- Fixed half of the clamp that holds a router's spindle motor to its vertical slide.
- Datum: the spindle's axis, at the clamp's lower end.
- Spindle: a 52 mm steel tube.
- Slide: a flat face 60 mm wide, 42 mm behind the axis. Vertical slots at x ±20 take M5 slot nuts; screws may reach 5 mm below the face. The clamp's height on the slide must be adjustable.
- Obstacles: wheel bolt heads, 9.5 mm across, pass at x ±39.8 and stand 0.7 mm proud of the slide's face.
- Cap: the other half, 40 mm high, comes from the front with M6 screws at x ±35, heights 10 and 30 mm. Its legs end 16.5 mm behind the axis.
- Load: 50 N at the collet, 58 mm below the datum, and 0.4 N m of torque.
- 500 a year.

The tube needs a true saddle parallel to the slide, so I mill the base from 6061-T6 bar: foot and outline, then screw holes, then the 52 mm saddle.

It is 40 mm high to match the cap and 90 mm wide to take the M6 threads at x ±35. Its front face lies 18 mm behind the axis. That leaves 1.5 mm to the cap's legs, so the screws grip the tube before the halves meet.

Beyond x ±32 the back steps away by 3 mm and clears the passing bolt heads by 2.3 mm.

Four M5 screws sit in deep 9.5 mm pockets with 7 mm of metal under their heads, so a 12 mm screw reaches 5 mm into the slot. Loosened, they let the clamp slide. A forward pull at the collet tips the base about its upper edge: 50 x 98 = 4,900 N mm, or about 73 N on each lower screw.

The model, in CadQuery:

```python
"""Clamp base."""

import cadquery as cq

CELL = 20
M5_CLEAR = 5.5
SPINDLE_D = 52
SPINDLE_OFF = 42  # the spindle's axis, ahead of the slide's face
CLAMP_H = 40
BASE_W, BASE_FACE = 90, 18
BASE_RELIEF = (32, 3)  # half width of its foot, and the step that clears the heads of the wheel bolts
BASE_POCKET = (9.5, 7)  # counterbore, and what is left under the head
CLAMP_SCREW_X = 35
CLAMP_SCREW_ZS = [CLAMP_H / 2 + k * CELL / 2 for k in (-1, 1)]


def both_sides(half):
    """A closed outline from its right half."""
    return half + [(-x, y) for x, y in reversed(half)]


BASE_SCREWS = [(i * CELL, z) for i in (-1, 1) for z in CLAMP_SCREW_ZS]
CAP_SCREWS = [(i * CLAMP_SCREW_X, z) for i in (-1, 1) for z in CLAMP_SCREW_ZS]

foot, step = BASE_RELIEF
face = cq.Workplane("XZ", origin=(0, BASE_FACE, 0))
base = (
    cq.Workplane("XY")
    .polyline(both_sides([(BASE_W / 2, BASE_FACE), (BASE_W / 2, SPINDLE_OFF - step), (foot, SPINDLE_OFF - step), (foot, SPINDLE_OFF)]))
    .close()
    .extrude(CLAMP_H)
    .cut(cq.Workplane("XY").circle(SPINDLE_D / 2).extrude(CLAMP_H))
)
base = (
    base.copyWorkplane(face)
    .pushPoints(BASE_SCREWS)
    .cboreHole(M5_CLEAR, BASE_POCKET[0], SPINDLE_OFF - BASE_FACE - BASE_POCKET[1])
)
base = base.copyWorkplane(face).pushPoints(CAP_SCREWS).hole(6)  # M6

result = base
```
